Below the console of a printing machine, the front of the base must be closed so that the operator can't reach the blower and 380 V electrics, with no fasteners on the outside. The opening is 598.4 mm wide between the legs and framed by flat bars 19 mm wide, two upright and one along the bottom, whose rear faces lie 14.8 mm behind the legs' front; from the rail under them the uprights rise 397.2 mm, and M6 studs point backward from them at 289.7 mm either side of the middle, 61.2 and 341.2 mm up, each with a weld flange 7.5 mm across and 1 mm high. Above, a sheet hangs with its rear face level with the legs' front and its lower edge level with the uprights' tops, and the gap behind it must be closed too; 200 machines a year are built, for rooms with ink and wash-up fluid.

The studs point inward, so the panel goes in from behind and is held by nuts inside the base. Nobody can undo it from the front.

It is 1.52 mm DC01, laser cut with one bend and powder coated, which needs no tooling for 200 a year. At 595.4 mm wide it clears each leg by 1.5 mm and laps the uprights by 17.5 mm; at the bottom it laps the bar by 13 mm, so no slit is left.

The top flange, 15 mm deep, reaches forward over the uprights and ends 1.3 mm short of the sheet above. It closes the gap there and stiffens the long upper edge. Its underside is 2 mm above the uprights, because the bend's 1.52 mm inside radius would otherwise ride on their corners.

The four holes are 8 mm, not the usual 6.6 mm for M6: they must pass the studs' 7.5 mm flanges, or the panel wouldn't lie flat.

The model, in CadQuery:

```python
"""Front panel. z = 0 is the top of the uprights, y = 0 their rear faces; the flange reaches forward (-y) over them, toward the sheet above."""

import cadquery as cq

SIDES = (-1, 1)
INCH = 25.4
SHEET = 1.52
PLATE_5 = 4.76
TUBE = 2 * INCH
BASE_W = 700
BASE_Z = 78
BAY_W = BASE_W - 2 * TUBE
BAY_LOW = BASE_Z + TUBE
FLOOR_Z = BAY_LOW + PLATE_5
PANEL_GAP, PANEL_FLANGE = 1.5, 15
REBATE_W = 0.75 * INCH  # flat bars that frame the front panel
STILE_X = (BAY_W - REBATE_W) / 2
FRONT_STUDS = [(s * STILE_X, z) for s in SIDES for z in (190, 470)]
CONSOLE_LOW = 526

low = FLOOR_Z + 1 - CONSOLE_LOW
top = 2 * SHEET + 0.5

# the folded section, bent to an inside radius of one thickness
panel = (
    cq.Workplane("YZ")
    .moveTo(0, low)
    .lineTo(SHEET, low)
    .lineTo(SHEET, top - 2 * SHEET)
    .tangentArcPoint((-2 * SHEET, 2 * SHEET))
    .lineTo(SHEET - PANEL_FLANGE, top)
    .lineTo(SHEET - PANEL_FLANGE, top - SHEET)
    .lineTo(-SHEET, top - SHEET)
    .tangentArcPoint((SHEET, -SHEET))
    .close()
    .extrude(BAY_W / 2 - PANEL_GAP, both=True)
)

# clears the weld studs' flanges
holes = (
    cq.Workplane("XZ")
    .pushPoints([(x, z - CONSOLE_LOW) for x, z in FRONT_STUDS])
    .circle(8 / 2)
    .extrude(-SHEET)
)

result = panel.cut(holes)
```
